- Swinging half of a pump housing: carries a sprung track block round a 35 mm rotor.
- Datum: rotor axis; heights from the housing's front (mm). Base's face at 13; sides within 60 square.
- Hinge pin 3.98 at (-4, -24.5), foot at height 3 and knurled, like the lever pin's; the base's knuckle, 7.8 across, comes down to 9.
- Lever pin 3 at (-4, 24.5); lever at 9.5 to 11, tail resting near (14.5, 29), lifting 15°. Its spring coils, 4.2 inside, stand at (20.3, 23), with one leg pushing at (14.3, 19.2); a 2 x 6 screw for plastics, its washer head 5 across, keeps them down.
- Block: 33.3 wide, back at x = 21, yields 3 along x. Side rails, 35.2 across, start at x = 15.3.
- Two springs at y = ±12, height 7, seat at x = 24 on removable 4.25 posts centred at x = 24.4; together up to 48 N.
- Knock when open: 20 N at the far corner, stopped near (1.5, -28.5).
- 10,000 a year.

A U-shaped ABS shell with 2 mm walls, open toward the base, can be moulded with all its guides inside.

- The legs end in 4 mm radii round the two pins. Their inner edges flare by 18° into a mouth of 18 radius, which clears the rotor.
- Guide walls, 1.5 thick, lead the block's rails. Steps at x = 15.3 stop it going forward, and three ribs at x = 24 stop it after 3 mm. Low noses lead its front, so it cannot yaw far.
- Round sockets, 4.2 at the foot, hold the spring posts by a light press fit.
- Pin holes are moulded small and reamed to 3.97 and 2.97. They end in the drill's cone, on which the pins stand, so their height is set.
- The hinge leg is cut down to 8.8 to pass under the knuckle. Extra material backs its wall where the open bed stops.
- The wall is lowered under the lever; its slanted end stops the lever's tail. A 4 mm post carries the coils.

The model, in CadQuery:

```python
"""Bed."""

import math
import cadquery as cq

SIDE, CORNER = 57, 5
EDGE = 4  # radius round the front
SPLIT, BACK = 13, 21  # the base's front and its motor face
WALL = 2
RIB = 1.5
TAPER, DRAFT = 1, 0.5  # of walls; of ribs and bores
SHUT_OFF = 3  # of the sides of windows, through which the mould's halves shut on each other
PLAY = 0.2
PRESS = 0.05
EJECTOR_DEEP = 0.1
BED_MARKS = [(13, 22.7), (13, -22.7), (22.3, -22.7)]
LEG_X, LEG_Y, LEG_R = -4, 24.5, 4
HINGE = (LEG_X, -LEG_Y)
PIVOT = (LEG_X, LEG_Y)
HINGE_D = 4
PIVOT_D = 3
PIN_FOOT = 3
PIN_CHAMFER = 0.3
KNUCKLE_Z = 9
LEG_TOP = KNUCKLE_Z - PLAY
PIN_HOLES = [(HINGE, HINGE_D - 0.03), (PIVOT, PIVOT_D - 0.03)]  # reamed
PIN_FLOOR = PIN_FOOT + 0.6 * PIN_CHAMFER  # the pins are pressed home on the drill's cone, which sets their height
LEVER_Z = 9.5
LEVER_CLEAR = 1
TAIL = [(20.1, 3.3), (16.8, 5.6)]  # the end that rests on the bed's wall
POST_AT = (20.3, 23)
POST_D = 4
POST_TOP = 9.6
BED_TOP = SPLIT - PLAY
FLARE = 18  # of the legs' inner edges
STOP_X, STOP_Y, GUIDE_Y = 15.3, 16.7, 17.7
GUIDE = [(27.5, 19.2), (12.5, 19.2), (7.5, 21.8), (LEG_X, 21.8), (LEG_X, 20.3), (7, 20.3), (13.5, STOP_Y), (STOP_X, STOP_Y), (STOP_X, GUIDE_Y), (27.5, GUIDE_Y)]
NOSE_X, NOSE_TOP = 11, 7.5  # low noses on the guide walls lead the block's front
STOP_RIB, STOP_RIB_PITCH = (3.7, 1.3), 5.3
WEB_X = 7.3
BLOCK_X = (8, 21)
BLOCK_TRAVEL = 3
SEAT_X, SEAT_Y, SEAT_R, SEAT_WALL = 24.4, 12, 2.1, 1.1
BLOCK_STOP = BLOCK_X[1] + BLOCK_TRAVEL  # ribs and seats end here
SEATS = [(SEAT_X, SEAT_Y), (SEAT_X, -SEAT_Y)]
SOCKET_TOP = 4.3  # under the springs the seats are full rings


def level(z, at=(0, 0)):
    return cq.Workplane("XY", origin=(at[0], at[1], z))


def envelope(inset=0):
    """The rounded front of the housing, or the room inside it."""
    side = SIDE - 2 * inset
    outline = cq.Sketch().rect(side, side).vertices().fillet(CORNER - inset)
    return (
        level(SPLIT)
        .placeSketch(outline)
        .extrude(inset - SPLIT, taper=TAPER)
        .faces("<Z")
        .edges()
        .fillet(EDGE - inset)
    )


def reamed(d, floor):
    """A reamed hole down to floor, which ends in the drill's point."""
    return (
        cq.Workplane("XZ")
        .polyline([(0, floor - 0.3 * d), (d / 2, floor), (d / 2, BACK), (0, BACK)])
        .close()
        .revolve(360, (0, 0), (0, 1))
    )


def bed_body():
    """The bed before it is hollowed: two round-ended legs and a mouth that clears the rotor."""
    angle = math.radians(90 - FLARE)
    flare = cq.Vector(math.cos(angle), math.sin(angle))
    foot = cq.Vector(*PIVOT) - flare * LEG_R
    mouth = flare * foot.dot(flare)
    body = (
        level(SPLIT)
        .moveTo(SIDE / 2, -SIDE / 2)
        .lineTo(SIDE / 2, SIDE / 2)
        .lineTo(LEG_X, SIDE / 2)
        .tangentArcPoint((foot.x, foot.y), relative=False)
        .lineTo(mouth.x, mouth.y)
        .tangentArcPoint((mouth.x, -mouth.y), relative=False)
        .lineTo(foot.x, -foot.y)
        .tangentArcPoint((LEG_X, -SIDE / 2), relative=False)
        .close()
        .extrude(-SPLIT, taper=TAPER)
    )
    above = level(BED_TOP).rect(2 * SIDE, 2 * SIDE).extrude(SPLIT)
    return body.intersect(envelope()).cut(above)


def bed_windows():
    """Where the bed's walls are lowered."""
    along = (cq.Vector(*TAIL[1]) - cq.Vector(*TAIL[0])).normalized()
    across = cq.Vector(-along.y, along.x)
    shift = cq.Vector(*PIVOT) + across * (LEVER_CLEAR * math.tan(math.radians(SHUT_OFF)))
    tail = [shift + cq.Vector(*p) for p in TAIL]
    # under the lever; the wall's slanted end stops the tail
    start = (tail[0] - along * 3).toTuple()
    lever = (
        cq.Sketch()
        .polygon([start, tail[1].toTuple(), (LEG_X, 31), (LEG_X, 26), (8, 26), start])
        .push([PIVOT])
        .circle(LEG_R + 0.6, mode="s")
    )
    windows = level(LEVER_Z - LEVER_CLEAR).placeSketch(lever).extrude(5, taper=-SHUT_OFF)
    windows = windows.union(
        level(LEVER_Z - 0.1, PIVOT).circle(LEG_R + 0.8).extrude(5, taper=-SHUT_OFF)
    )
    # under the base's knuckle
    return windows.union(
        level(LEG_TOP, HINGE)
        .polyline([(4.5, -5), (4.5, 0), (2.3, 5.5), (-5, 5.5), (-5, -5)])
        .close()
        .extrude(5, taper=-SHUT_OFF)
    )


def bed_blank():
    """The bed as moulded, the holes for its two pins still small."""
    body, rise = bed_body(), BED_TOP - WALL
    bed = body.cut(envelope(WALL))
    # guide walls, whose steps stop the block, and the bosses of both pins
    bed = bed.union(
        level(WALL).polyline(GUIDE).close().extrude(rise, taper=DRAFT).mirror("XZ", union=True)
    )
    bed = bed.union(
        level(WALL)
        .polyline([(NOSE_X, STOP_Y - 0.05), (STOP_X - 1, STOP_Y + 0.05), (NOSE_X, 19)])
        .close()
        .extrude(NOSE_TOP - WALL, taper=DRAFT)
        .mirror("XZ", union=True)
    )
    bed = bed.union(level(1, PIVOT).circle(LEG_R + 0.3).extrude(BED_TOP - 1, taper=DRAFT))
    hinge_boss = (
        cq.Sketch()
        .circle(LEG_R + 0.3)
        .polygon([(0, 0), (0, -LEG_R), (8, -LEG_R), (8, -2), (3.5, 1.5), (0, 0)])  # backs the wall where the open bed stops
        .clean()
    )
    bed = bed.union(level(1, HINGE).placeSketch(hinge_boss).extrude(LEG_TOP - 1, taper=DRAFT))
    # ribs behind the block, and the round spring seats
    bed = bed.union(
        level(WALL, (BLOCK_STOP + STOP_RIB[0] / 2, 0))
        .rarray(1, STOP_RIB_PITCH, 1, 3)
        .slot2D(*STOP_RIB)
        .extrude(rise - PLAY, taper=DRAFT)
    )
    bed = bed.union(
        level(WALL).pushPoints(SEATS).circle(SEAT_R + SEAT_WALL).extrude(rise - PLAY, taper=DRAFT)
    )
    bed = bed.cut(
        level(SOCKET_TOP, (BLOCK_STOP - 2, 0))
        .rarray(1, 2 * SEAT_Y, 1, 2)
        .rect(4, 7)
        .extrude(rise, taper=-DRAFT)
    )
    bed = bed.union(level(WALL, POST_AT).circle(POST_D / 2).extrude(POST_TOP - WALL, taper=DRAFT))
    # web behind the guide wall, where the lifted lever stops
    bed = bed.union(
        level(WALL, (WEB_X, LEG_Y)).rect(RIB, 6.5).extrude(LEVER_Z - PLAY - WALL, taper=DRAFT)
    )
    bed = bed.intersect(body).cut(bed_windows())
    # cored holes
    bed = bed.cut(level(WALL).pushPoints(SEATS).circle(SEAT_R).extrude(SOCKET_TOP - WALL))
    bed = bed.cut(
        level(SOCKET_TOP).pushPoints(SEATS).circle(SEAT_R + PRESS / 2).extrude(rise, taper=-DRAFT)
    )
    for at, d in ((HINGE, HINGE_D - 1.2), (PIVOT, PIVOT_D - 1.2), (POST_AT, 1.45)):
        bed = bed.cut(level(PIN_FOOT - 0.5, at).circle(d / 2).extrude(SPLIT, taper=-TAPER))
    # ejector marks
    return bed.cut(level(WALL).pushPoints(BED_MARKS).circle(1.4).extrude(-EJECTOR_DEEP))


bed = bed_blank()
for at, d in PIN_HOLES:
    bed = bed.cut(reamed(d, PIN_FLOOR).translate((at[0], at[1], 0)))

result = bed
```
